- Keeps the moving stem of a vacuum interrupter straight as its contacts open and close.
- Datum: the outer face of the bottle's upper end cap, upward positive.
- Cap: 1 mm stainless 304L sheet with a 26.1 mm hole. The joint is brazed in a vacuum furnace.
- Stem: copper, 22 mm in diameter, sliding up to 10 mm. Its contact face is at -91 mm when closed.
- A bellows of 27 mm bore surrounds the stem from -1 mm down. The stem's flange closes its lower end and rises to -46 mm.
- Above, a fixed current collector starts at +28 mm.
- The space round the stem is filled with dry SF6; the vacuum is outside the bellows.
- Yearly need: 1,800.

A 1 mm cap is too thin to guide a stem, so this sleeve adds length. It is turned from 304L tube, the cap's own steel, so both expand alike and the braze gap, 0.05 mm all round, stays even in the furnace.

The bore is 22.2 mm, 0.2 mm over the stem, and 30 mm long. Within that play the contact can wander by about 0.2 / 30 × 82 = 0.55 mm. A ring only 7 mm long would allow some 2.7 mm.

Most of the length goes down inside the bellows, where there is room: a spigot 26 mm in diameter reaches 24 mm below the cap's face. It clears the bellows by 0.5 mm all round, and the stem's flange by 22 mm at full lift. Its end is chamfered by 0.5 mm on the radius to enter the cap.

A flange 32 mm across and 6 mm thick rests on the cap and sets the depth during brazing.

The part in build123d (millimetres):

```python
"""Stem guide."""

from build123d import *

PLAY = 0.2
STEM_D = 22
NECK_D = 26
STEM_GUIDE = (-24, 6)


def outline(points, r=0):
    with BuildSketch() as shape:
        with BuildLine():
            Polyline(*points, close=True)
        make_face()
        if r:
            fillet(shape.vertices(), r)
    return shape.sketch


def turn(profile, mode=Mode.ADD):
    """A profile of (diameter, z) revolved about z."""
    revolve(Plane.XZ * outline([(d / 2, z) for d, z in profile]), Axis.Z, mode=mode)


(low, high), bore = STEM_GUIDE, STEM_D + PLAY
with BuildPart() as guide:
    turn([(bore, low), (NECK_D - 1, low), (NECK_D, low + 1), (NECK_D, 0), (32, 0), (32, high), (bore, high)])

result = guide.part
```
